- Turns the boom of a concrete robot through a slewing ring with 120 outer teeth of module 3.
- Datum: the slew reducer's flange, measured upward. Centre distance to the ring: 207.
- The ring's teeth lie from 32 to 60 mm. A turntable passes above at 64.
- Reducer shaft: 25 across, shoulder at 7, end at 47, key 8 wide and 3 proud, M10 thread in its end.
- A shaft seal 40 × 52 × 7 sits at 21 to 28 mm and runs on this part.
- Slewing torque at the ring: 450 N m, 900 at peaks, in both directions.
- Runs in grease; 100 a year.

The centre distance fixes 2 × 207 / 3 − 120 = 18 teeth, just enough to avoid undercut at 20 degrees. At the peak the ring's 180 mm radius gives 5 kN on a tooth. Over a 28 mm face that is 5,000 / (28 × 3 × 0.31) = 190 MPa at the root.

The load reverses, so each tooth is bent both ways, and the steel is 42CrMo4, hobbed and then induction hardened.

Below the teeth a 40 mm hub is the seal's track, hardened and ground, with a cone at its end that leads the seal's lip on. The keyed bore ends at 48 mm, 1 mm past the shaft, so the end screw clamps the pinion to the shoulder. A 30 mm pocket hides the screw's head below the top of the teeth, clear of the turntable.

The part in build123d (millimetres):

```python
"""Pinion."""

import math
from functools import cache
from build123d import *

SIDES = (-1, 1)  # right, left
LEAD = 0.5
SEAL_LEAD, SEAL_LEAD_L = 2, 4.5  # DIN 3760 lead-in, up which a seal's lip climbs
DECK_Z = 345
DECK_T = 8
PINION_SEAL = (40, 52, 7)
SMALL_GEAR = (90, 80, 6, 100, 25, 40, 8, 3)  # flange, pilot, pilot length, bolt circle, shaft, shaft length, DIN 6885 key width, key height over the shaft
KEYWAY_PLAY = 0.3
RING_STEP = 5
REGISTER = 1
RING_Z = DECK_Z - REGISTER
MODULE = 3
PINION_TEETH = 18
FACE_W = 28
BACKLASH = 0.2
SPACER_T = 20
PINION_HUB = PINION_SEAL[0]
PINION_POCKET = 30
SLEW_GEAR_Z = DECK_Z - DECK_T - SPACER_T
ON_BASE = (Align.CENTER, Align.CENTER, Align.MIN)


def polar(r, angle):
    return r * math.cos(math.radians(angle)), r * math.sin(math.radians(angle))


def outline(points, mode=Mode.ADD):
    """A polygon in the open sketch."""
    turn = sum(a[0] * b[1] - a[1] * b[0] for a, b in zip(points, [*points[1:], points[0]]))
    return Polygon(*(points if turn > 0 else points[::-1]), align=None, mode=mode)


def block(x0, x1, y0, y1, z0, z1, mode=Mode.ADD):
    with Locations(((x0 + x1) / 2, (y0 + y1) / 2, z0)):
        Box(x1 - x0, y1 - y0, z1 - z0, align=ON_BASE, mode=mode)


def chamfered(profile):
    """The corners of a profile; a third number breaks that corner by so much."""
    out = []
    for before, (r, z, *c), after in zip([profile[-1], *profile], profile, [*profile[1:], profile[0]]):
        for other in (before, after) if c else ():
            far = math.dist((r, z), other[:2])
            out.append((r + (other[0] - r) * c[0] / far, z + (other[1] - z) * c[0] / far))
        out += [] if c else [(r, z)]
    return out


def turned(profile, mode=Mode.ADD, rounds=()):
    """Revolves a half section (r, z) about z in the open part. rounds: corners (r, z, radius) that are filleted."""
    with BuildSketch(Plane.XZ) as half:
        outline(chamfered(profile))
        for r, z, radius in rounds:
            fillet(vertices().sort_by_distance((r, z, 0))[0], radius)
    return revolve(half.sketch, Axis.Z, mode=mode)


def seal_lead(seal, z):
    """The two corners (r, z) of the cone that begins at z and leads a seal onto its track."""
    return (seal[0] / 2 - SEAL_LEAD, z), (seal[0] / 2, z + SEAL_LEAD_L)


def keyway_depth(gear):
    return gear[4] / 2 + gear[7] + KEYWAY_PLAY


def keyway(gear, z0, z1):
    """DIN 6885 hub keyway, toward +x."""
    block(0, keyway_depth(gear), -gear[6] / 2, gear[6] / 2, z0, z1, Mode.SUBTRACT)


def gear_outline(teeth):
    """Involute teeth of 20 degrees in the open sketch, the first on +x."""
    pitch = MODULE * teeth / 2
    base, root, tip = pitch * math.cos(math.radians(20)), pitch - 1.25 * MODULE, pitch + MODULE
    involute = lambda r: math.tan(math.acos(base / r)) - math.acos(base / r)
    half = lambda r: math.degrees((math.pi * MODULE / 2 - BACKLASH) / (2 * pitch) + involute(pitch) - involute(max(r, base)))
    low = max(base, root)
    edges = []
    for k in range(teeth):
        at = lambda r, side, k=k: Vector(polar(r, (k + (side > 1)) * 360 / teeth + (-1 if side > 1 else side) * half(r)))
        for side in SIDES:
            edges.append(Edge.make_three_point_arc(at(low, side), at((low + tip) / 2, side), at(tip, side)))
            edges += [Edge.make_line(at(root, side), at(low, side))] if low > root else []
        edges.append(Edge.make_three_point_arc(at(tip, -1), at(tip, 0), at(tip, 1)))
        edges.append(Edge.make_three_point_arc(at(root, 1), Vector(polar(root, (k + 0.5) * 360 / teeth)), at(root, 2)))
    face = Face(Wire(edges))
    add(face if face.normal_at().Z > 0 else -face)


PINION_KEYED = (SMALL_GEAR[2] + 1, SMALL_GEAR[2] + SMALL_GEAR[5] + 2)
PINION_FACE = (RING_Z + RING_STEP - SLEW_GEAR_Z, RING_Z + RING_STEP + FACE_W - SLEW_GEAR_Z)
PINION_TIP = MODULE * (PINION_TEETH + 2) / 2
PINION = [(SMALL_GEAR[4] / 2, PINION_KEYED[0], LEAD), *seal_lead(PINION_SEAL, PINION_KEYED[0]), (PINION_HUB / 2, PINION_FACE[0]), (PINION_TIP, PINION_FACE[0], 1), (PINION_TIP, PINION_FACE[1], 1),
          (PINION_POCKET / 2, PINION_FACE[1], LEAD), (PINION_POCKET / 2, PINION_KEYED[1]), (SMALL_GEAR[4] / 2, PINION_KEYED[1])]


@cache
def make_pinion():
    """Its teeth and the seal's track are induction hardened."""
    with BuildPart() as pinion:
        turned(PINION)
        with BuildSketch(Plane.XY.offset(PINION_FACE[0])) as gaps:
            Circle(PINION_TIP + 1)
            with BuildSketch(mode=Mode.SUBTRACT):
                gear_outline(PINION_TEETH)
        extrude(gaps.sketch, amount=FACE_W, mode=Mode.SUBTRACT)
        keyway(SMALL_GEAR, *PINION_KEYED)
    return pinion.part


result = make_pinion()
```
